An outdoor charger's breaker sits behind a small locked door in the housing's side. This frame carries the door and keeps fingers off the breaker's terminals.

Datum: opening's centre, y up, z outward; z = 0 is 3.6 outside the housing wall.
- Wall: 3 thick, opening 62 × 78, corners R4. Foam 5 thick fills the 3.6 gap. Four M3 screws come from inside at (±27, ±49); none may show outside.
- Breaker: nose 72 × 45 at about z −16.4 in the middle. The housing wall leans 2° to it, so the nose lies at z −15.4 at x = −28 and −17.4 at x = 28. Toggle within ±7 × ±9; test button 9 × 7 at (−17, 10).
- Door: back at z 7.4, with 3 mm foam to be squeezed to 1.9. Knuckle R3.5, 30 wide, on a 3 × 38 pin at y 50, z 6.4. It stops at 110°.
- Latch: cam swings R18.5 about (0, −17), z −7.2 to −5.2, under a 4 × 60 pin at y −32.5, z −3.2.
- −35 to +55 °C, IP54, flame retardant; 20,000 a year.

Guard, hinge and seal land must keep their places to one another, so one moulding in flame-retardant polycarbonate holds all three.

A 72 × 116 flange covers the foam. Behind it a closed well drops to z −15, about 1.4 in front of the breaker in the middle, but only 0.4 at x = −28, because the wall leans. Its floor has a 46 × 36 window, which clears toggle and button but is smaller than the nose, so the nose covers it.

A collar rises to z 5.5 and leaves the door's foam its 1.9. Bosses touch the housing wall and set the 3.6 gap. Their insert seats are blind, with 1.8 left in front, so no screw or leak path reaches outside.

The keeper pin crosses the well in two thickened seats 54 apart. Two lugs hold the hinge pin and brace a leaning wall that stops the door at 110°. The lugs are cored from behind to avoid thick lumps. Side cores form the pins' seats.

CAD program (CadQuery, mm):

```python
"""Door frame. A closed well, whose floor shows only the breaker's toggle and test button; the breaker's nose shuts that window."""

from math import cos, radians, tan
import cadquery as cq


def corners(dx, dy, y=0):
    return [(sx * dx, y + sy * dy) for sy in (-1, 1) for sx in (-1, 1)]


INSERT_SEAT = 6.8  # depth of a blind seat for an insert of 6
DRAFT = 1
BORE_DRAFT = 0.6
SHUT_OFF = 5
ROOT_R = 0.7
POLE = 18
POLE_SCREW_Y = 35
POLES = [(k - 1.5) * POLE for k in range(4)]
HINGE_PIN_D = 3
SIDE_OPENING_R = 4
SPIGOT_PLAY = 0.3
SIDE_OPENING = (2 * (POLES[-1] + SIDE_OPENING_R), 2 * (POLE_SCREW_Y + SIDE_OPENING_R))
SIDE_SCREWS, SIDE_BOSS, SIDE_BOSS_Z, SIDE_FLANGE = corners(27, 49), 7.6, 5, (72, 114)
SIDE_GAP = 3.6
DOOR = (72, 88)
DOOR_COLLAR_Z = 5.5
DOOR_T = 2.5
GUARD_Z, GUARD_T, GUARD_WINDOW = -15, 1.8, (46, 36)  # the frame's floor, just in front of the breaker's nose
KEEPER_Y = -32.5
KEEPER_D = 4
KEEPER_SPAN = 54
DOOR_AXIS, DOOR_KNUCKLE_R, DOOR_KNUCKLE_W, DOOR_OPEN = (50, 6.4), 3.5, 30, 110
DOOR_R, DOOR_LUG, DOOR_LUG_X, DOOR_LUG_Y, HINGE_LAND = 8, (3.6, 9.4), 17.1, 51.5, 2
CAM_Z = -5.2
KEEPER_AXIS = (KEEPER_Y, CAM_Z + KEEPER_D / 2)


def grown(size, margin):
    return size[0] + 2 * margin, size[1] + 2 * margin


def post(d, z0, z1, at, draft):
    """Round bosses or holes, d across at z0, narrowing toward z1."""
    height = abs(z1 - z0)
    cone = cq.Solid.makeCone(
        d / 2, d / 2 - height * tan(radians(draft)), height, cq.Vector(0, 0, z0), cq.Vector(0, 0, z1 - z0)
    )
    return cq.Workplane("XY").pushPoints(at).eachpoint(lambda loc: cone.moved(loc))


def pad(size, z0, z1, at=(0, 0), radius=0, draft=DRAFT):
    """A rectangular pad, rib or pocket of that size at z0, narrowing toward z1."""
    sketch = cq.Sketch().rect(*size)
    if radius:
        sketch = sketch.vertices().fillet(radius)
    body = cq.Workplane("XY").placeSketch(sketch).extrude(abs(z1 - z0), taper=draft)
    if z1 < z0:
        body = body.rotate((0, 0, 0), (1, 0, 0), 180)
    return body.translate((*at, z0))


def level(part, z):
    """The largest flat face at that height."""
    faces = [f for f in part.faces("|Z").vals() if abs(f.Center().z - z) < 0.01]
    return max(faces, key=lambda f: f.Area())


def blend_roots(part, z, radius=ROOT_R):
    """Rounds the foot of all that stands on that level."""
    edges = [edge for wire in level(part, z).innerWires() for edge in wire.Edges()]
    return part.newObject(edges).fillet(radius)


def blend_rim(part, z, radius):
    """Rounds the outline of that level: a pad's top edge, or the corner round a pocket's floor."""
    return part.newObject(level(part, z).outerWire().Edges()).fillet(radius)


def cross_pin(d, y, z, length):
    return cq.Workplane("YZ").center(y, z).circle(d / 2).extrude(length / 2, both=True)


def hinge_stop(axis, radius, angle, foot, width):
    """The wall behind a knuckle that the flap's neck lies on when it is open."""
    y, z = axis
    lean = radians(angle - 90)
    start = (radius + 0.45 - radius / cos(lean)) / tan(lean)
    top = y + radius / cos(lean) + radius * tan(lean)
    points = [
        (y + radius + 0.3, foot),
        (top + 2, foot),
        (top + 1.6, z + radius),
        (top, z + radius),
        (y + radius + 0.45, z + start),
    ]
    wall = (
        cq.Workplane("YZ")
        .polyline(points)
        .close()
        .extrude(width, both=True)
        .edges(cq.selectors.NearestToPointSelector((0, top + 1.6, z + radius)))
        .fillet(1)
    )
    return wall.intersect(between_cheeks(width, foot))


def between_cheeks(width, z):
    """The space between two drafted faces that stand width apart at z."""
    lean = 20 * tan(radians(DRAFT))
    low, high = width / 2 + lean, width / 2 - lean
    return (
        cq.Workplane("XZ")
        .polyline([(-low, z - 20), (low, z - 20), (high, z + 20), (-high, z + 20)])
        .close()
        .extrude(100, both=True)
    )


spigot, corner, floor = grown(SIDE_OPENING, -SPIGOT_PLAY), SIDE_OPENING_R - SPIGOT_PLAY, GUARD_Z + GUARD_T

part = (
    pad((SIDE_FLANGE[0], SIDE_FLANGE[1] + HINGE_LAND), 0, DOOR_T, (0, HINGE_LAND / 2), DOOR_R)
    .union(pad(spigot, DOOR_T, DOOR_COLLAR_Z, radius=corner))
    .union(pad(spigot, 0, GUARD_Z, radius=corner, draft=2))
)

# Bosses through the flange, shut on the outside, with the seats of their inserts
part = (
    part.union(post(SIDE_BOSS, 0, -SIDE_GAP, SIDE_SCREWS, DRAFT))
    .union(post(SIDE_BOSS, DOOR_T, SIDE_BOSS_Z, SIDE_SCREWS, SHUT_OFF))
    .cut(post(4, -SIDE_GAP, INSERT_SEAT - SIDE_GAP, SIDE_SCREWS, BORE_DRAFT))
)

part = blend_roots(part, DOOR_T)
part = blend_roots(part, 0, 0.4)
part = blend_rim(part, DOOR_T, 0.8)
part = blend_rim(part, GUARD_Z, ROOT_R + GUARD_T)

part = part.cut(pad(grown(spigot, -2), DOOR_COLLAR_Z, floor, radius=corner - 2))
part = blend_rim(part, floor, ROOT_R)
part = part.cut(pad(GUARD_WINDOW, floor, GUARD_Z, radius=2))

# The cam's lead-in runs under a pin across the well, and draws the door onto the gasket; the pin fills its two seats
seat_foot = floor - 0.5
seat = grown((2.4, KEEPER_D + 2.4), -seat_foot * tan(radians(BORE_DRAFT)))
for s in (-1, 1):
    part = part.union(pad(seat, seat_foot, 0, (s * (KEEPER_SPAN / 2 + 1.2), KEEPER_Y), draft=BORE_DRAFT))
part = part.cut(cross_pin(KEEPER_D - 0.02, *KEEPER_AXIS, DOOR[0]))

part = part.union(hinge_stop(DOOR_AXIS, DOOR_KNUCKLE_R, DOOR_OPEN, DOOR_T, DOOR_KNUCKLE_W + 2))
for x in (-DOOR_LUG_X, DOOR_LUG_X):  # hinge lugs, cored from behind; they brace the stop's ends
    part = part.union(pad(DOOR_LUG, DOOR_T, DOOR_AXIS[1] + 3.2, (x, DOOR_LUG_Y)))
    part = part.cut(pad(grown(DOOR_LUG, -1.1), 0, DOOR_T + 0.8, (x, DOOR_LUG_Y), 0.5))
part = part.cut(cross_pin(HINGE_PIN_D - 0.02, *DOOR_AXIS, DOOR[0]))

result = part
```
